- Front wall of the box round a hammer drive; the whole drive hangs on it.
- Datum: y = 0 on the spindle's axis, z from the ground.
- Floor plate behind it, z = 404 to 416, with M5 threads at y = ±20, z = 410.
- Spindle at z = 456. A 40 mm square bearing housing sits behind the wall and a seal cap in front. The cap's 25.9 mm pilot enters the wall, and four M3 screws on a 35 mm circle, at 45 degrees, run through cap and wall into the housing.
- A sheet cover wraps round sides and top: 65 mm wide inside, roof at z = 476.5, inner bends of 5 mm, M3 screws from both sides at z = 422 and 466.
- Load: 290 N, turning at 18 Hz, 25 mm ahead of the wall's middle.
- Flying ice; -40 °C. Yearly: 100.

All the hammer's shake passes through this wall into the floor. It is flat, so it is laser-cut from 6 mm 6061-T6 plate, then drilled and tapped.

The pull acts 25 mm ahead and bends the wall just above the floor plate: 290 x 25 = 7250 N mm over 65 x 6² / 6 = 390 mm³, or 19 MPa. Around the spindle the 26.2 mm hole weakens it, but there it is clamped between housing and seal cap. The hole clears the cap's pilot by 0.15 mm all round, and four 3.4 mm holes let the common screws through.

The outline fills the cover, 65 mm wide and up to z = 476.5, so the sheet is backed all round and ice can't dent it at this end. The upper corners have a 5.5 mm radius and stay clear of the cover's 5 mm bends.

At 6 mm the edges can just take M3 threads, two on each side, for the cover's screws. Two 5.5 mm holes at the foot take the M5 screws into the floor.

CAD program (CadQuery, mm):

```python
"""Striker front."""

import cadquery as cq

SIDES = (1, -1)  # +Y, -Y
PITCH = {3: 0.5, 4: 0.7, 5: 0.8, 6: 1.0, 8: 1.25}  # ISO metric coarse
CLEAR = {3: 3.4, 4: 4.5, 5: 5.5, 6: 6.6}
TOP_Z = 404
COVER_T = 1.5
STRIKER_HALF = 34
STRIKER_TOP = 478
BASE_T, WALL_T, HOOD_R = 12, 6, 5
WALL_BOLT_Y = 20
STRIKER_SCREW_Z = (422, 466)
SPINDLE_Z = 456
SEAL_CAP_PILOT = 26
SEAL_CAP_PCD = 35


def tap(body, plane, points, d, depth):
    """A blind thread, drilled three pitches deeper."""
    face = cq.Workplane(plane)
    body = body.copyWorkplane(face).pushPoints(points).hole(d, depth)
    return body.copyWorkplane(face).pushPoints(points).hole(d - PITCH[d], depth + 3 * PITCH[d])


half = STRIKER_HALF - COVER_T
wall = (
    cq.Workplane("YZ")
    .polyline([(-half, TOP_Z), (half, TOP_Z), (half, STRIKER_TOP - COVER_T), (-half, STRIKER_TOP - COVER_T)])
    .close()
    .extrude(WALL_T)
    .edges("|X and >Z")
    .fillet(HOOD_R + 0.5)
    .pushPoints([(side * WALL_BOLT_Y, TOP_Z + BASE_T / 2) for side in SIDES])
    .circle(CLEAR[5] / 2)
    .cutBlind(WALL_T)
    .center(0, SPINDLE_Z)
    .circle((SEAL_CAP_PILOT + 0.2) / 2)
    .cutBlind(WALL_T)
    .polarArray(SEAL_CAP_PCD / 2, 45, 360, 4)
    .circle(CLEAR[3] / 2)
    .cutBlind(WALL_T)
)
for side in SIDES:
    edge = cq.Plane(origin=(WALL_T / 2, side * half, 0), xDir=(0, 0, 1), normal=(0, side, 0))
    wall = tap(wall, edge, [(z, 0) for z in STRIKER_SCREW_Z], 3, 6)

result = wall
```
